Design the beam that carries a welding robot's wrist from one side. With x along the forearm, it bolts to the forearm at x = 502: M6 at (y, z) = (-49, ±41), (-37, ±41) and (-92, ±36), 6 mm dowels at (-46, ±20). The wrist axis runs along y at x = 640. Its 60 x 76 x 8 mm bearing lies between y = -59 and -67, behind a seal ring on six M3 at y = -57. A gear cover with an 80 mm pilot closes the outer side at y = -101. Two drive shafts at y = -81.1, z = ±17 each run in a pair of 10 x 30 x 9 mm bearings ending at x = 583. Nothing may pass y = -120. The wrist holds 10 kg 100 mm beyond its axis, with peaks of 55 N m about that axis and 100 N m about the forearm. Gear oil inside, 3,000 a year.

With support on one side only, the beam has to be deep and still hold two shafts. Its section is 51 x 100 mm, from y = -57 to -108. The 30 mm bearing bores are 34 mm apart, which leaves 4 mm between them.

It is sand-cast in A356-T6 and bored from three sides. The inner face is hollowed above and below the shafts, where no bore runs, and over 4 mm of wall stays round the bearings. Round the wrist axis the beam ends in an eight-sided head, 100 mm across, which leaves 10 mm round the 80 mm gear chamber. The cover's M4 threads sit at its corners, where there is most metal.

A lug on the inner side takes four of the forearm screws, and the other two thread into the beam from behind. The outer face is recessed 7 mm so that the gear cover can lie flush.

The part in build123d (millimetres):

```python
"""Side beam."""

import math
from collections import namedtuple
from types import SimpleNamespace as Sizes
from build123d import *

FOREARM_LENGTH = 640
DRAFT, STOCK, LEAD_IN = 1.3, 2, 0.5  # flat sides of castings lean from a parting line by this draft
GRIP = 0.008
PITCH = {2: 0.4, 2.5: 0.45, 3: 0.5, 4: 0.7, 5: 0.8, 6: 1, 8: 1.25, 10: 1.5, 12: 1.75, 16: 2}
CLEAR = {2: 2.4, 2.5: 2.9, 3: 3.4, 4: 4.5, 5: 5.5, 6: 6.6, 8: 9, 10: 11, 16: 18}
BALL_BEARINGS = {"688": (8, 16, 5), "698": (8, 19, 6), "6800": (10, 19, 5), "6900": (10, 22, 6), "6201": (12, 32, 10), "6203": (17, 40, 12), "6804": (20, 32, 7), "6205": (25, 52, 15)}
RING_BEARINGS = {"7200B": (10, 30, 9), "6814": (70, 90, 10), "71816": (80, 100, 10), "RA6008": (60, 76, 8)}
BEARINGS = BALL_BEARINGS | RING_BEARINGS
O_DEPTH, O_WIDTH = 0.78, 1.35  # an O-ring's groove, in cords: squeezed 22 %, filled 75 %
Gear = namedtuple("Gear", "module teeth thinned", defaults=(0.02,))
MOTOR_PINION = Gear(1, 17)
SHAFT_WHEEL = Gear(1, 23)
FOREARM = Sizes(mouth=398, joint=502, seam=(190, -44, 12), channel=-29, floor=-36, bay=51.5, bay_end=450, plate=(420, 432), motor=(-63, 25.5), shaft_z=17, cover_y=-113,
                cover_screws=(62, 120, 182, 240), screw_z=57, entry=(252, 36, 40), bearing=456,
                rows=[(186, -47, 47, 47, 26, 26), (204, -60, 47, 54, 10, 30), (244, -80, 45, 62, 4, 35), (428, -108, 42, 62, 4, 35), (502, -108, 40, 50, 6, 26), (507, -108, 40, 50, 6, 26)])
BEAM = Sizes(lug=15, half=50, inner=-57, outer=-101, back=-108, bevel=6, chamber=80, cord=1.5, screw_radius=46, ring_radius=43.5, bearings=565, ring=(98, 4, 2), seal=(64, 74, 4),
             lug_screws=[(y, z) for y in (-49, -37) for z in (41, -41)], bay_screws=[(-92, 36), (-92, -36)], dowels=[(-46, 20), (-46, -20)],
             scallop=[(22, -54, 527, 533, 566, 573), (26, -59, 523, 533, 568, 582), (37, -76, 517, 534, 572, 612), (51, -83, 515, 534, 576, 634)])
WRIST = Sizes(ring=(32, 58), plate=(-52, -32), band=(-24.5, 17), mitre_room=(38, -26.5), mitre_hub=20, open_side=45.5, hub_circle=48, bore=50, gear=(44, 54), wheel_seat=56, bearing=72, shoulder=71,
              case=(85, 63, 88), case_flange=107, case_pilot=(80, 3), step=(41, 7), screw_radius=45.6, nut=(58, 1, 66, 9), top_seal=(55, 63, 5), seal=(64, 76, 5), flange=62, flange_circle=56)
X, Y, Z = Vector(1, 0, 0), Vector(0, 1, 0), Vector(0, 0, 1)


def polar(radius, angle):
    return radius * math.cos(math.radians(angle)), radius * math.sin(math.radians(angle))


def evenly(count, first=0):
    return [first + 360 * k / count for k in range(count)]


def on(axis, level, points):
    """Points (u, v) on a plane across that axis: (y, z) for X, (x, z) for Y, (x, y) for Z."""
    u, v = (Y, Z) if axis.X else (X, Z) if axis.Y else (X, Y)
    return [axis * level + u * p[0] + v * p[1] for p in points]


def circle(radius, angles, centre=(0, 0)):
    return [(centre[0] + u, centre[1] + v) for u, v in (polar(radius, a) for a in angles)]


def rectangle(u0, u1, v0, v1, r=0):
    return [(u0, v0, r), (u1, v0, r), (u1, v1, r), (u0, v1, r)]


def mirrored(half):
    """A closed outline from its half at v >= 0."""
    return half + [(p[0], -p[1], *p[2:]) for p in reversed(half) if p[1]]


def radii(points):
    return [p[2] if len(p) > 2 else 0 for p in points]


def inset(points, by):
    """The outline moved inward; corner radii follow."""
    flat = [Vector(p[0], p[1]) for p in points]
    turn = math.copysign(1, sum(a.cross(b).Z for a, b in zip(flat, flat[1:] + flat[:1])))
    out = []
    for k, (p, r) in enumerate(zip(flat, radii(points))):
        a, b = (p - flat[k - 1]).normalized(), (flat[(k + 1) % len(flat)] - p).normalized()
        q = p + Z.cross(a + b) * (turn * by / (1 + a.dot(b)))
        out.append((q.X, q.Y, r and max(r - by * math.copysign(1, turn * a.cross(b).Z), 0.6)))
    return out


def rounded(corners, rs):
    """A closed wire through the corners, each rounded to its radius."""
    arcs = []
    for k, (p, r) in enumerate(zip(corners, rs)):
        a, b = (corners[k - 1] - p).normalized(), (corners[(k + 1) % len(corners)] - p).normalized()
        half = math.radians(a.get_angle(b)) / 2
        arcs.append((p + a * (r / math.tan(half)), p + (a + b).normalized() * (r / math.sin(half) - r), p + b * (r / math.tan(half))) if r else (p, None, p))
    edges = []
    for (start, mid, end), following in zip(arcs, arcs[1:] + arcs[:1]):
        edges += [Edge.make_three_point_arc(start, mid, end)] if mid else []
        edges += [Edge.make_line(end, following[0])] if (end - following[0]).length > 1e-6 else []
    return Wire(edges)


def outline(axis, level, points):
    return rounded(on(axis, level, points), radii(points))


def lofted(axis, sections):
    """A faceted body through sections (level, outline)."""
    return Solid.make_loft([outline(axis, level, points) for level, points in sections], ruled=True)


def prism(axis, points, start, end):
    return Solid.extrude(Face(outline(axis, start, points)), axis * (end - start))


def drafted(axis, points, start, end, parting, edges=(0, 0), draft=DRAFT):
    """An outline drawn both ways from the parting, with draft; edges: radii round its two ends."""
    slope = math.tan(math.radians(draft))
    levels = sorted({start, end, min(max(parting, start), end)})
    body = lofted(axis, [(level, inset(points, abs(level - parting) * slope)) for level in levels])
    for level, r in zip((start, end), edges):
        if r:
            body = body.fillet(r, [e for e in body.edges() if all(abs((e @ t).dot(axis) - level) < 1e-4 for t in (0, 0.5))])
    return body


def frame(origin, way, across=None):
    """A place whose z points along way."""
    return Plane(origin, across or (Y if abs(way.X) > 0.9 else X - way * way.X), way).location


def half_section(points):
    return Face(outline(Y, 0, points))


def spun(points):
    return Solid.revolve(half_section(points), 360, Axis.Z)


def centres(a, b):
    return a.module * (a.teeth + b.teeth) / 2


Cut = namedtuple("Cut", "kind name way spots d depth above inner pitch", defaults=(0, 0, 0))
HOLES = ("drill", "tap", "ream")


def drilled(name, way, spots, d, depth, above=0):
    return Cut("drill", name, way, spots, d, depth, above)


def tapped(name, way, spots, thread, depth, above=0, pitch=None):
    return Cut("tap", name, way, spots, thread, depth, above, pitch=pitch or PITCH[thread])


def zero_mark(way, spots):
    """Two of these stand side by side at an axis's zero. They give the motor's turn; its encoder gives the rest."""
    return drilled("zero mark", way, spots, 3, 0.5, 1.5)


def reamed(name, way, spots, d, depth):
    return Cut("ream", name, way, spots, d, depth)


def pocket(name, way, spots, d, depth, above=0, cored=0):
    return Cut("pocket", name, way, spots, d, depth, above, cored)


def seat(name, way, spots, d, depth, cored=0):
    """A finished bore with a lead-in."""
    return Cut("seat", name, way, spots, d, depth, 0, cored)


def faced(name, way, corners, above=STOCK + 1, cutter=20):
    """A flat inside the corners, as a cutter of that size leaves it."""
    return Cut("face", name, way, corners, cutter, 0, above)


def tap_drill_depth(cut):
    return cut.depth + 2.5 * cut.pitch


def cut_section(cut):
    r, top, point = cut.d / 2, cut.above + 0.01, math.tan(math.radians(20))
    if cut.kind == "tap":
        core, deep = round(cut.d - cut.pitch, 1) / 2, tap_drill_depth(cut)
        return [(0, top), (r, top), (r, -cut.depth), (core, -cut.depth), (core, -deep), (0, -deep - core * point)]
    if cut.kind == "drill":
        return [(0, top), (r, top), (r, -cut.depth), (0, -cut.depth - r * point)]
    if cut.kind == "ream":
        return [(0, top), (r, top), (r, -cut.depth), (r - 0.1, -cut.depth), (r - 0.1, -cut.depth - 1), (0, -cut.depth - 1 - r * point)]
    if cut.kind == "seat":
        return [(0, top), (r + LEAD_IN + top, top), (r, -LEAD_IN), (r, -cut.depth), (0, -cut.depth)]
    if cut.kind == "spigot":
        return [(r - LEAD_IN - 0.01, 0.01), *([(r - LEAD_IN - 0.01, top)] if cut.above else []), (cut.inner / 2, top), (cut.inner / 2, -cut.depth), (r, -cut.depth), (r, -LEAD_IN)]
    return [(0, top), (r, top), (r, -cut.depth), (0, -cut.depth)]


def machine(cuts):
    """Takes the features off the piece that is being built."""
    flats = [Solid.extrude(Face(rounded(cut.spots, [cut.d / 2] * len(cut.spots))), cut.way * cut.above) for cut in cuts if cut.kind == "face"]
    rounds = [(cut, spun(cut_section(cut))) for cut in cuts if cut.kind != "face"]
    for tools in (*flats, *([tool.moved(frame(spot, cut.way)) for cut, tool in rounds if (cut.kind in HOLES) == holes for spot in cut.spots] for holes in (False, True))):
        if tools:
            add(tools, mode=Mode.SUBTRACT)


J5_AXIS = (FOREARM_LENGTH, 0)
SHAFT_Y = FOREARM.motor[0] - math.sqrt(centres(MOTOR_PINION, SHAFT_WHEEL) ** 2 - (FOREARM.motor[1] - FOREARM.shaft_z) ** 2)
DRIVE_SHAFTS = [(SHAFT_Y, side * FOREARM.shaft_z) for side in (1, -1)]
SLOPE = math.tan(math.radians(DRAFT))


def o_ring_recess(way, spots, pilot, cord):
    """At the mouth of a bore; the ring sits round the pilot that goes into it."""
    return pocket("O-ring recess", way, spots, round(pilot + 2 * O_WIDTH * cord, 1), round(O_DEPTH * cord, 2), cored=pilot - 2)


GEAR_COVER_SCREWS = [p for p in circle(BEAM.screw_radius, evenly(8, 22.5)) if p[0] > -40]  # none over the pinions
SEAL_RING_SCREWS = circle(BEAM.ring_radius, evenly(6, 30))
J5_SHOULDER_Y = BEAM.inner - BEAM.ring[2]
J5_BEARING_Y = J5_SHOULDER_Y - BEARINGS["RA6008"][2]
PINION_SEAT = BEAM.bearings + 2 * BEARINGS["7200B"][2]  # where the hypoid pinions' bearings end
BEAM_MARKS = [zero_mark(Z, [Vector(FOREARM_LENGTH, -64, BEAM.half)])]


def about_j5(points):
    return [(FOREARM_LENGTH + p[0], *p[1:]) for p in points]


def scallop(side):
    """It hollows the beam's inner face, above and below the band that holds the drive shafts."""
    mouth = BEAM.inner + 7
    return lofted(Z, [(side * z, [(x0, mouth), (x1, floor, 6), (x2, floor, 10), (x3, mouth)]) for z, floor, x0, x1, x2, x3 in BEAM.scallop])


def side_beam_body():
    """It carries on the forearm's section; only a lug on its inner side stands out."""
    half, start, lean = BEAM.half, FOREARM.joint - STOCK - 1.5, BEAM.half * SLOPE
    section = lambda y: mirrored([(y, 0), (y - lean, half, 2), (BEAM.back + BEAM.bevel + 1, half, 2), (BEAM.back + lean, half - BEAM.bevel, 2), (BEAM.back, 0)])
    nose = lambda *tail: about_j5(mirrored([(half + 0.5, 0), (half, 21, 8), (21, half, 8), *tail]))
    between = lambda x0, x1, y0, y1: drafted(Z, rectangle(x0, x1, y0, y1), -60, 60, 0)
    with BuildPart() as beam:
        add(prism(X, section(BEAM.inner - 0.5), start - 2, FOREARM_LENGTH + 60) & prism(Y, nose((-150, half), (-150, 0)), -120, -40) & between(start, 710, -130, -20))
        add([scallop(1), scallop(-1)], mode=Mode.SUBTRACT)
        add(prism(X, section(FOREARM.channel), start - 2, start + 30) & between(start, FOREARM.joint + BEAM.lug + STOCK + 1, -80, -20))
        add(prism(Y, nose((-21, half, 8), (-half, 21, 8), (-half - 0.5, 0)), -70, -40) & between(560, 710, BEAM.inner - 6, BEAM.inner + STOCK + 1))
    return beam.part


GEAR_COVER_RECESS = about_j5(mirrored([(66, 66), (-6, 66), (-BEAM.half - 1, 21)]))
SIDE_BEAM_CUTS = [  # its bores
    faced("forearm face", -X, on(X, FOREARM.joint, rectangle(-125, -12, -68, 68)), 5),
    seat("pinion bearings", -X, on(X, FOREARM.joint, DRIVE_SHAFTS), BEARINGS["7200B"][1] - GRIP, PINION_SEAT - FOREARM.joint),
    pocket("bearing reliefs", -X, on(X, PINION_SEAT, DRIVE_SHAFTS), 24, 1.5),
    drilled("pinion ways", -X, on(X, PINION_SEAT + 1.5, DRIVE_SHAFTS), 16, 29),
    drilled("lug screws", -X, on(X, FOREARM.joint, BEAM.lug_screws), CLEAR[6], BEAM.lug + 3),
    tapped("bay screws", -X, on(X, FOREARM.joint, BEAM.bay_screws), 6, 16),
    reamed("dowels", -X, on(X, FOREARM.joint, BEAM.dowels), 6, 9),
    faced("cover face", -Y, on(Y, BEAM.outer, GEAR_COVER_RECESS), 8, 16),
    seat("gear chamber", -Y, on(Y, BEAM.outer, [J5_AXIS]), BEAM.chamber, J5_BEARING_Y - 2 - BEAM.outer),
    o_ring_recess(-Y, on(Y, BEAM.outer, [J5_AXIS]), BEAM.chamber, BEAM.cord),
    tapped("cover screws", -Y, on(Y, BEAM.outer, about_j5(GEAR_COVER_SCREWS)), 4, 9),
    faced("lug face", Y, on(Y, BEAM.inner, rectangle(FOREARM.joint + BEAM.lug, FOREARM.joint + 45, -68, 68)), 30),
    faced("wrist face", Y, on(Y, BEAM.inner, rectangle(FOREARM_LENGTH - 80, FOREARM_LENGTH + 66, -66, 66)), 5),
    seat("J5 bearing", Y, on(Y, BEAM.inner, [J5_AXIS]), BEARINGS["RA6008"][1] - GRIP, BEAM.inner - J5_BEARING_Y),
    pocket("shoulder", Y, on(Y, J5_BEARING_Y, [J5_AXIS]), WRIST.shoulder, 3),
    tapped("seal ring screws", Y, on(Y, BEAM.inner, about_j5(SEAL_RING_SCREWS)), 3, 7),
]

with BuildPart() as beam:
    add(side_beam_body())
    machine(SIDE_BEAM_CUTS + BEAM_MARKS)

result = beam.part
```
